- Two of these on the side of a cordless hand tool take charging current from its stand; 2,000 a year.
- Each passes 1 A at 12 V from a sprung pin, 1.5 mm across, that presses with 0.6 N.
- The plastic wall is split through the pad's axis, and its halves close round the pad.
- Datum: the floor of a 6.8 mm recess in the wall's outside. The outer skin lies about 1.5 mm above it.
- Under the recess a 4.1 mm hole runs through 2.3 mm of wall to the inside.
- The two pads stand 10 mm apart.
- A thin insulated lead, 0.7 mm over its insulation, joins each pad from inside.
- Lab bench, with occasional splashes; the tool is parked many times a day.

Since the wall closes from both sides, the pad can be a spool that needs no glue or nut. A 6.5 mm head lies in the recess, a 4 mm neck passes the hole, and a 6.5 mm flange, 1 mm thick, catches inside. The neck is 2.4 mm long for 2.3 mm of wall, so the halves close without squeezing it.

The head is 1.4 mm thick and ends about flush with the skin. At 10 mm spacing it leaves 3.5 mm between the two contacts.

Every feature is round about one axis, so it is turned from bar. Brass C360 cuts freely, conducts and solders well; gold plating keeps the contact face from tarnishing under a light 0.6 N pin. Inside, a 3 mm tail has a 1.3 mm solder cup for the lead.

The model, in build123d:

```python
"""Charge pad. A spool that the shells close round; the lead is soldered into its tail."""

from build123d import *

PAD_D = 6.5
PAD_NECK = 4
PAD_SEAT = 55.3
LEAD_IN = 0.3
FIT = 0.1
SIDE_PAD_X = 53
PAD_HEAD, PAD_GRIP, PAD_FLANGE, PAD_TAIL, PAD_CUP = 1.4, PAD_SEAT - SIDE_PAD_X + FIT, 1, (3, 2), 1.3


def turned(*profile):
    """A solid of revolution about Z from diameters and heights."""
    with BuildPart() as part:
        with BuildSketch(Plane.XZ):
            Polygon(*[(d / 2, z) for d, z in profile], align=None)
        revolve()
    return part.part


flange = -PAD_GRIP - PAD_FLANGE
end = flange - PAD_TAIL[1]

result = turned((0, PAD_HEAD), (PAD_D - 2 * LEAD_IN, PAD_HEAD), (PAD_D, PAD_HEAD - LEAD_IN), (PAD_D, 0), (PAD_NECK, 0), (PAD_NECK, -PAD_GRIP),
              (PAD_D, -PAD_GRIP), (PAD_D, flange), (PAD_TAIL[0], flange), (PAD_TAIL[0], end), (PAD_CUP, end), (PAD_CUP, -PAD_GRIP - 0.4), (0, -PAD_GRIP))
```
